A cable box at the foot of a robot arm has an opening in its top, through which a fitter reaches the plugs of a circuit board. The opening needs a removable lid.

- Opening: 136 × 276 mm with 10 mm corners, in flat 2.5 mm steel sheet. Its centre is the datum.
- Flat sheet around it reaches 97 mm from the centre to the front, 104 mm to the back and 170 mm to either side.
- A flat rubber gasket, 2 mm thick and cut to the lid's shape, goes in between. It should be squeezed evenly to about 1.7 mm.
- Coolant and chips fall on it from above.
- It is opened for service only, with a common hand tool, and carries no load.
- Motor cables at 400 V run through the box, which is earthed.
- Quantity: 60 a year.

The lid has to stay flat and press a gasket, nothing more. Flat 2.5 mm DC01 sheet, laser-cut and powder-coated, is enough on a soft gasket with eight screws; bends would only make it dearer.

It overlaps the opening by 24 mm all round, which makes it 184 × 324 mm and keeps it on the flat part of the box's top. The 8 mm corners leave nothing sharp to reach past.

Eight holes of 5.5 mm take M5 screws. They sit in the middle of the 24 mm rim. Six stand in two rows 160 mm apart, along the long sides, at a pitch of 138 mm. The other two stand in the middle of each end's rim, 150 mm from the centre.

Solid rubber would be too stiff for this lid: to squeeze it by 0.3 mm takes at least 0.5 MPa, or 12 N on each millimetre along the 24 mm rim. Under that even a 50 mm wide strip of the lid, clamped level at both ends, would bow by 0.8 mm over the 138 mm between two screws along the sides, and by 1.5 mm over the 160 mm across an end without its middle screw. The gasket would hardly be squeezed in mid-stretch. So its designer is asked for soft closed-cell sponge of nitrile rubber, which stands coolant and takes about 0.03 MPa, or 0.7 N on each millimetre. Even on sponge six screws would be too few: a single screw lets the strip's end tilt, so across each end of the lid it could still bow by 0.45 mm. With the two end screws it bows by 0.03 mm there, and by about 0.1 mm along the sides, where it runs on over the middle screw. The box's designer is asked for an M5 nut under each of the two end holes, like the other six.

The gasket stays 2 mm thick, but its eight screw holes have to be 10 mm wide, for steel rings 1.7 mm thick that keep the screws from crushing it; 7 mm of gasket are left on either side of each.

The lid must be earthed, since a damaged motor cable could touch it. Plain screws would not do that surely: it lies on rubber, and their heads sit on its powder coat. So one screw has a serrated contact washer under its head, which cuts through the coat. From there the earth runs through the screw's nut, so the box's designer is asked to have all eight nuts pressed into bare sheet, and their threads kept free of paint: after service the washer may go back under any of the screws.

CAD program (CadQuery, mm):

```python
"""Box hatch. The opening's centre lies at x = -515, y = -56, with the box's front toward -x; the lid's underside is z = 0."""

import cadquery as cq

CLEAR = {3: 3.4, 4: 4.5, 5: 5.5, 6: 6.6, 8: 9, 10: 11, 12: 13.5, 16: 17.5, 20: 22, 24: 26}
BOX_T = 2.5
HATCH = (-583, -447, -194, 82)
HATCH_RIM = 24

HATCH_SCREWS = [(x, y) for x in (HATCH[0] - HATCH_RIM / 2, HATCH[1] + HATCH_RIM / 2) for y in (HATCH[2], sum(HATCH[2:]) / 2, HATCH[3])]
HATCH_SCREWS += [(sum(HATCH[:2]) / 2, y) for y in (HATCH[2] - HATCH_RIM / 2, HATCH[3] + HATCH_RIM / 2)]  # in the middle of each end
t = BOX_T

x0, x1, y0, y1 = HATCH
hatch = (
    cq.Workplane("XY")
    .center((x0 + x1) / 2, (y0 + y1) / 2)
    .rect(x1 - x0 + 2 * HATCH_RIM, y1 - y0 + 2 * HATCH_RIM)
    .extrude(t)
    .edges("|Z")
    .fillet(8)
    .faces(">Z")
    .workplane(origin=(0, 0, t))
    .pushPoints(HATCH_SCREWS)
    .hole(CLEAR[5])  # one screw has a contact washer, which earths the lid
)

result = hatch
```
